At the rear of a pallet shuttle, this panel holds what people and the charger touch. It sits behind an opening 212 mm wide that runs from the cover's hem, 18 mm above the rails, up to 101 mm. M4 studs stand behind the cover 118 mm either side of the middle, at heights of 30 and 98 mm. Each has a collar at its foot, 5.5 mm across and 1 mm high. Seen from outside, from the middle and the rails, it carries a 22 mm stop button at (-55, 77), a 16 mm brake release socket at (-12, 78), charging contacts at (55, 70) with a 13 mm boss and two M4 studs 60 mm apart, and a snap-in distance sensor for 1.5 mm panels, 27 x 15 mm, at (-9, 43). 200 a year.

Charging and handling would soon wear paint off this face, so I use stainless 304, uncoated. The sensor's catches fix the thickness at 1.5 mm. Laser cutting gives outline and holes in one go, with no tooling for 200 a year.

The sheet is 256 mm wide and reaches from 15 to 109 mm above the rails. It laps the opening by 22 mm at each side, where the studs stand, and by 8 mm at the top, so no cut edge shows there.

The stud holes are 6 mm to clear the studs' 5.5 mm collars, which leaves 0.25 mm each way to centre the panel in the opening before the nuts are tightened. An M4 nut is only 7 mm across flats, so by itself it has at most 0.5 mm of rim to bear on at its flats, too little to hold a panel whose stop button gets struck. So I put an M4 washer, 9 mm across and 0.8 mm thick, under each of the four nuts. It bears on a rim of 1.5 mm, and still on 1.1 mm with all play to one side. Panel, washer and nut take up 5.5 mm of the stud's 10 mm. The button has a 22.3 mm hole and the release socket 16.2 mm. The contacts have a 14 mm hole for their boss and two of 4.5 mm for their studs. The sensor's window is cut to its 27 x 15 mm.

The part in build123d (millimetres):

```python
"""Rear panel."""

from build123d import *

SIDES = (1, -1)
HEM_Z = 18
PANEL_W = 212
PANEL_TOP = 101
PANEL_T = 1.5
PANEL_STUDS = [(s * 118, z) for s in SIDES for z in (30, 98)]  # M4, each with a 9 mm washer under its nut
STOP_AT = (-55, 77)
PORT_AT = (-9, 43)
PORT_W, PORT_H = 27, 15
CHARGE_AT, CHARGE_STUDS = (55, 70), 60  # charging contacts on the rear panel
RELEASE_AT = (-12, 78)  # socket on the rear panel that frees the travel brake of a dead shuttle
FLOOR_T = 3
CLEAR = {3: 3.4, 4: 4.5, 5: 5.5, 6: 6.6, 8: 9, 10: 11, 12: 13.5, 14: 15.5}
holes = [(CHARGE_AT, 14), (RELEASE_AT, 16.2), *(((CHARGE_AT[0] + s * CHARGE_STUDS / 2, CHARGE_AT[1]), CLEAR[4]) for s in SIDES)]

with BuildPart() as plate:
    with BuildSketch():
        with Locations((0, HEM_Z - FLOOR_T)):
            RectangleRounded(PANEL_W + 44, PANEL_TOP - HEM_Z + 11, 3, align=(Align.CENTER, Align.MIN))
        with Locations(PORT_AT):
            Rectangle(PORT_W, PORT_H, mode=Mode.SUBTRACT)
        for at, diameter in [(STOP_AT, 22.3), *holes, *((stud, 6) for stud in PANEL_STUDS)]:  # IEC 60947-5-1 hole for the stop button
            with Locations(at):
                Circle(diameter / 2, mode=Mode.SUBTRACT)
    extrude(amount=PANEL_T)

result = plate.part
```
